The motor of a small servo drives this wheel directly, so it is the fastest and least loaded wheel in the train, and the one most heard. Heights are from the shoulder that carries it.

- Motor pinion: brass, module 0.3, 9 teeth, shift +0.4, 20°, 6.05 mm away, from −0.9 to 1.1. Reduction about 3.4.
- Carried by a steel pinion whose ten teeth (module 0.3, shift +0.45) are turned down to 3.2 mm; it must drive them without slip.
- Torque up to 0.023 N·m for 2 s, a quarter of that held; 6,500 rpm, with quick reversals.
- Roof at 1.15 above, another wheel 0.2 below. Touching neither.
- Low inertia and low noise wanted.
- 10,000 a year, at low cost.

The tooth load is only 0.023 N·m / 4.65 mm = 5 N, so acetal will do. It is light and quiet against brass, and a mould makes teeth and hole in one shot.

Thirty-one teeth, 1.0 mm thick, give 3.44:1. Root stress is 5 / (1 × 0.3) = 17 MPa, or about 54 with a form factor near 3.2, against a yield of 65. That leaves no room for sharp corners, so each gap ends in a single arc from flank to flank, a form the mould gives for free.

The hole is toothed to match the steel pinion and 0.03 mm tight on its lands, more than a metal wheel would need because acetal gives. The lower edge is countersunk for pressing on.

The roof is only 0.15 mm above the top face, so a gate mark there would scrape. The gate sits in a pocket 1.3 mm across and 0.4 deep, 2.7 mm from the axis, between hole and teeth.

The model, in CadQuery:

```python
"""First wheel."""

import math
import cadquery as cq

SLIP = 0.05  # a side: the countersink's margin round the pinion's stubs, and the gate pocket's taper


class Gear:
    def __init__(self, module, teeth, shift, face, angle=20):
        self.module = module
        self.teeth = teeth
        self.shift = shift
        self.face = face
        self.angle = angle


FIRST_WHEEL = Gear(0.3, 31, -0.33, 1)
FIRST_PINION = Gear(0.3, 10, 0.45, 1.1)
BACKLASH = 0.02  # in modules, off each tooth's thickness
PRESS = 0.03
GATE_X, GATE_POCKET_D, GATE_POCKET_H = 2.7, 1.3, 0.4  # the first wheel's gate is sunk, so that its vestige clears the roof


def polar(radius, angle):
    return radius * math.cos(angle), radius * math.sin(angle)


def tip_r(gear):
    return gear.module * (gear.teeth / 2 + 1 + gear.shift)


def root_r(gear):
    return gear.module * (gear.teeth / 2 - 1.25 + gear.shift)


def stub_d(pinion):
    """A pinion's teeth are turned down to this diameter where its wheel is pressed on."""
    return round(2 * root_r(pinion) + 2.2 * pinion.module, 1)


def socket_drill(pinion):
    """The wheel's pilot hole clears the fillets between the stubs."""
    return round(2 * root_r(pinion) + 0.15, 1)


def flank(gear, top):
    """Corners of one flank from the root to the radius top, as (radius, angle from the tooth's middle); the last three lie on the involute."""
    alpha, pitch = math.radians(gear.angle), gear.module * gear.teeth / 2
    base, root = pitch * math.cos(alpha), root_r(gear)
    half = gear.module * (math.pi / 2 + 2 * gear.shift * math.tan(alpha) - BACKLASH) / (2 * pitch) + math.tan(alpha) - alpha
    low, high = (math.sqrt(max(r / base, 1) ** 2 - 1) for r in (root, top))
    involute = [(base * math.hypot(1, roll), half - roll + math.atan(roll)) for roll in (low, 0.35 * low + 0.65 * high, high)]
    return [(root, half)] * (root < base) + involute


def teeth(gear, top=None, round_roots=False):
    """Outline of a spur gear with a tooth on +X, its teeth ending at the radius top; with round_roots, one arc joins the involutes of each gap."""
    side, step = flank(gear, top or tip_r(gear)), 2 * math.pi / gear.teeth
    if round_roots:
        side = side[-3:]
    outline = cq.Workplane("XY").moveTo(*polar(side[0][0], -side[0][1]))
    for k in range(gear.teeth):
        rise, fall = ([polar(r, k * step + way * a) for r, a in side] for way in (-1, 1))
        if len(rise) > 3:
            outline = outline.lineTo(*rise[1])
        outline = (
            outline.threePointArc(rise[-2], rise[-1])
            .threePointArc(polar(side[-1][0], k * step), fall[-1])
            .threePointArc(fall[-2], fall[-3])
        )
        if len(fall) > 3:
            outline = outline.lineTo(*fall[0])
        outline = outline.threePointArc(
            polar(root_r(gear), (k + 0.5) * step), polar(side[0][0], (k + 1) * step - side[0][1])
        )
    return outline.close()


def socket(pinion, press, depth):
    """The toothed hole of a wheel: tight on the lands of its pinion's stubs."""
    drill = cq.Workplane("XY").circle(socket_drill(pinion) / 2).extrude(depth)
    return teeth(pinion, top=(stub_d(pinion) - press) / 2).extrude(depth).union(drill)


def compound_wheel(wheel, pinion, press, round_roots=False):
    """A wheel with a toothed hole for its pinion, countersunk on the side that goes on first."""
    mouth = stub_d(pinion) / 2 + SLIP
    return (
        teeth(wheel, round_roots=round_roots)
        .extrude(wheel.face)
        .cut(socket(pinion, press, wheel.face))
        .cut(cq.Workplane(obj=cq.Solid.makeCone(mouth, mouth - wheel.face, wheel.face)))
    )


wheel = compound_wheel(FIRST_WHEEL, FIRST_PINION, PRESS, round_roots=True)  # the mould forms the root fillets, which the hob leaves on the metal wheels
gate_pocket = cq.Solid.makeCone(
    GATE_POCKET_D / 2 - SLIP,
    GATE_POCKET_D / 2,
    GATE_POCKET_H,
    pnt=cq.Vector(GATE_X, 0, FIRST_WHEEL.face - GATE_POCKET_H),
)

result = wheel.cut(cq.Workplane(obj=gate_pocket))
```
